A flat steel lever, 1.6 mm thick, turns on a plastic post and must stay in any of five positions. This part gives it the click and also keeps it down on its slideways.

Datum is the post's axis and its top face, which stands 0.15 mm above the lever. The post is 6.8 mm in diameter with a pilot hole for a 2.9 mm tapping screw. A 2.4 mm peg, 11 mm to the left of the axis, stands 1.5 mm above the same level. The lever has 1.6 mm holes, 24 mm from the axis and 7.5° apart; the chosen one is always straight behind the post.

The thumb should feel each position but need less than 10 N. A hammer swings down to about 4 mm above the post's top, just left of it. Dry, indoors. One in each of 50,000 metronomes a year.

A flat leaf fixed on the post does both jobs, since the force that makes the click also holds the lever down. It is stamped from hard 301 stainless strip, 0.6 mm thick, and needs no bend.

The leaf is L-shaped. The short leg has a 2.5 mm hole for the peg, which stops the leaf from turning with the lever. The long leg, 8 mm wide, reaches back over the holes.

The embossed dimple is 0.7 mm deep with 45° sides and a 1.2 mm tip. It enters a 1.6 mm hole by only 0.2 mm and seats on the edge, which takes up play. That lifts the leaf 0.35 mm in a hole and 0.55 mm between holes. With about 21 mm free and 9 N/mm, it presses with 3 N and 5 N. Climbing out takes roughly 7 N at the holes, less at a knob farther out. Stress is about 220 MPa.

CAD program (FreeCAD, mm):

```python
"""Detent spring. Leaf spring that holds the lever down and clicks into its five holes."""

import FreeCAD as App
import Part
from FreeCAD import Vector

DETENT_R = 24
DETENT_T = 0.6
DETENT_PEG = 11


def blanked(corners, t, holes=()):
    """A flat piece with round holes."""
    points = [Vector(x, y, 0) for x, y, r in corners]
    p = Part.Face(Part.makePolygon(points + points[:1])).extrude(Vector(0, 0, t))
    for x, y, r in corners:
        middle = Vector(x, y, t / 2)
        edge = min(p.Edges, key=lambda e: e.CenterOfMass.distanceToPoint(middle))
        p = p.makeFillet(r, [edge])
    for (x, y), d in holes:
        p = p.cut(Part.makeCylinder(d / 2, t, Vector(x, y, 0)))
    return p


DETENT_FLAT = [(-DETENT_PEG - 3, -4, 2), (4, -4, 3), (4, DETENT_R + 3, 3), (-4, DETENT_R + 3, 3), (-4, 4, 1.5), (-DETENT_PEG - 3, 4, 2)]
DETENT_FIXING, DIMPLE = [((0, 0), 3.1), ((-DETENT_PEG, 0), 2.5)], (1.2, 0.7)

d, h = DIMPLE
cone = Part.makeCone(d / 2, d / 2 + h, h, Vector(0, DETENT_R, -h))

result = (
    blanked(DETENT_FLAT, DETENT_T, DETENT_FIXING)
    .fuse(cone)
    .cut(cone.translated(Vector(0, 0, DETENT_T)))
    .removeSplitter()
)
Part.show(result)
```
